The cover of a vacuum lifter's pneumatics also carries its displays. x is right and y back from a 31.75 mm square post; z is up from the underside of the tray it closes.

- Tray: sides x ±138.5, front y -62.5, rear y 44. M3 nuts: front x ±38 and ±111, z 7; sides y 33, z 70.
- The contents reach z = 91.5.
- On top: gauge, 39 mm case, (110.5, -39); 22 mm indicator (-115.5, -44); M12 throttle (-36, -24).
- It lifts straight off past the post, two upright lines (19.5 mm at (8, -28), 14 mm at (-11, -27)) and hose ports within x 37 to 89, y -13 to 35. A separate plate closes the ports. The two lines lead forward to a handle on the arm, where their five tubes are released first. The displays and the throttle have four tubes, long enough for an 80 mm lift, and these are then pulled.
- A 25.4 mm arm leaves in front, top at z = 29.
- An 11 mm line leaves at right, y 12, z 15, in a grommet for a 15 mm hole, and stays connected.
- 150 a year.

It must lift off past the lines that stay with the tray, and that shapes the openings. The two upright lines have to be released at the handle first: between them and the arm, the front of the roof is caught. In the roof one notch runs from in front of the two lines to the rear edge and widens to the right around the hose ports. In the right side a 15 mm hole with a 12 mm neck down to the edge lets the 11 mm line stay behind. The front has a notch 1 mm clear of the arm on each side.

I cut and bend it from 1.52 mm 304, thin because the tray carries the equipment. Sides and front all fold down from the roof, giving 280 × 108 × 90 mm outside. Two bends can't cross in one corner of the sheet, so the front corners stay open, set back 3 mm, for separate guards to cover. That saves welding and grinding on a visible face.

The part in CadQuery (millimetres):

```python
"""Hood. Top, front and sides; the guards cover its open front corners. The tray's underside is at z = 95 here."""

import cadquery as cq

CLEAR_M3 = 3.4
SKIN = 1.52
SLIM_TUBE = 25.4
TUBE_CORNER = 3
BOX_W, BOX_FRONT, BOX_REAR, BOX_BOTTOM, BOX_TOP = 280, -64, 44, 98, 188
HOOD_SCREW_X, HOOD_SCREW_Z = (-111, -38, 38, 111), 102
SIDE_SCREW_Y, SIDE_SCREW_Z = 33, 165
POST_GAP = 1
NOTCH_RIGHT, NOTCH_FRONT, NOTCH_CORNER = 96, -15, 4
WRAP_NOTCH_W, WRAP_NOTCH_FRONT = 38, -40
ARM_NOTCH_TOP = 125
LOOP_Y, LOOP_Z, LOOP_HOLE, LOOP_NECK = 12, 110, 15, 12  # a keyhole: the grommet stays on its line when the hood comes off
GAUGE_AT = (110.5, -39)
GAUGE_HOLE = 39.5
INDICATOR_AT = (-115.5, -44)
PANEL_HOLE = 22.3  # IEC 60947-5-1, for 22 mm controls
BLOW_THROTTLE_AT, BLOW_THROTTLE_HOLE = (-36, -24), 12.3

HOOD_HOLES = [(GAUGE_AT, GAUGE_HOLE), (INDICATOR_AT, PANEL_HOLE), (BLOW_THROTTLE_AT, BLOW_THROTTLE_HOLE)]
HOOD_NOTCH = [
    (-WRAP_NOTCH_W / 2, WRAP_NOTCH_FRONT), (WRAP_NOTCH_W / 2, WRAP_NOTCH_FRONT), (WRAP_NOTCH_W / 2, NOTCH_FRONT),
    (NOTCH_RIGHT, NOTCH_FRONT), (NOTCH_RIGHT, BOX_REAR + 1), (-WRAP_NOTCH_W / 2, BOX_REAR + 1),
]

half, setback = BOX_W / 2, 2 * SKIN
height = BOX_TOP - BOX_BOTTOM
corner = (True, False, False)

# top and sides, bent to an inside radius of SKIN
depth = BOX_REAR - BOX_FRONT - setback
base = cq.Workplane("XY", origin=(0, BOX_FRONT + setback, BOX_BOTTOM))
sides = base.box(BOX_W, depth, height, centered=corner).edges("|Y").edges(">Z").fillet(2 * SKIN)
inside = base.box(BOX_W - 2 * SKIN, depth, height - SKIN, centered=corner).edges("|Y").edges(">Z").fillet(SKIN)
sides = sides.cut(inside)

# front, with its bend into the top
width = 2 * (half - setback)
front = (
    cq.Workplane("XY", origin=(0, BOX_FRONT, BOX_BOTTOM))
    .box(width, 2 * setback, height, centered=corner)
    .edges("|X").edges(">Z").edges("<Y").fillet(2 * SKIN)
)
inside = (
    cq.Workplane("XY", origin=(0, BOX_FRONT + SKIN, BOX_BOTTOM))
    .box(width, 2 * setback - SKIN, height - SKIN, centered=corner)
    .edges("|X").edges(">Z").edges("<Y").fillet(SKIN)
)
hood = sides.union(front.cut(inside))

# openings in the top
notch = (
    cq.Workplane("XY", origin=(0, 0, BOX_TOP))
    .polyline(HOOD_NOTCH).close().extrude(-SKIN)
    .edges("|Z").edges("<Y").fillet(8)
    .edges("|Z").edges(">X").edges("<Y").fillet(NOTCH_CORNER)
)
hood = hood.cut(notch)
for place, d in HOOD_HOLES:
    hood = hood.cut(cq.Workplane("XY", origin=(0, 0, BOX_TOP)).moveTo(*place).circle(d / 2).extrude(-SKIN))

# screw holes and arm notch in the front
screws = (
    cq.Workplane("XZ", origin=(0, BOX_FRONT, 0))
    .pushPoints([(x, HOOD_SCREW_Z) for x in HOOD_SCREW_X])
    .circle(CLEAR_M3 / 2).extrude(-SKIN)
)
arm_notch = (
    cq.Workplane("XZ", origin=(0, BOX_FRONT, 0))
    .moveTo(0, BOX_BOTTOM)
    .rect(SLIM_TUBE + 2 * POST_GAP, 2 * (ARM_NOTCH_TOP - BOX_BOTTOM)).extrude(-SKIN)
    .edges("|Y").fillet(TUBE_CORNER)
)
hood = hood.cut(screws).cut(arm_notch)

# keyhole in the right side, screw holes in both
keyhole = (
    cq.Workplane("YZ", origin=(half, 0, 0))
    .moveTo(LOOP_Y, LOOP_Z).circle(LOOP_HOLE / 2).extrude(-SKIN)
    .union(
        cq.Workplane("YZ", origin=(half, 0, 0))
        .moveTo(LOOP_Y, (LOOP_Z + BOX_BOTTOM) / 2).rect(LOOP_NECK, LOOP_Z - BOX_BOTTOM).extrude(-SKIN)
    )
)
side_screws = cq.Workplane("YZ").moveTo(SIDE_SCREW_Y, SIDE_SCREW_Z).circle(CLEAR_M3 / 2).extrude(half, both=True)
hood = hood.cut(keyhole).cut(side_screws)

result = hood
```
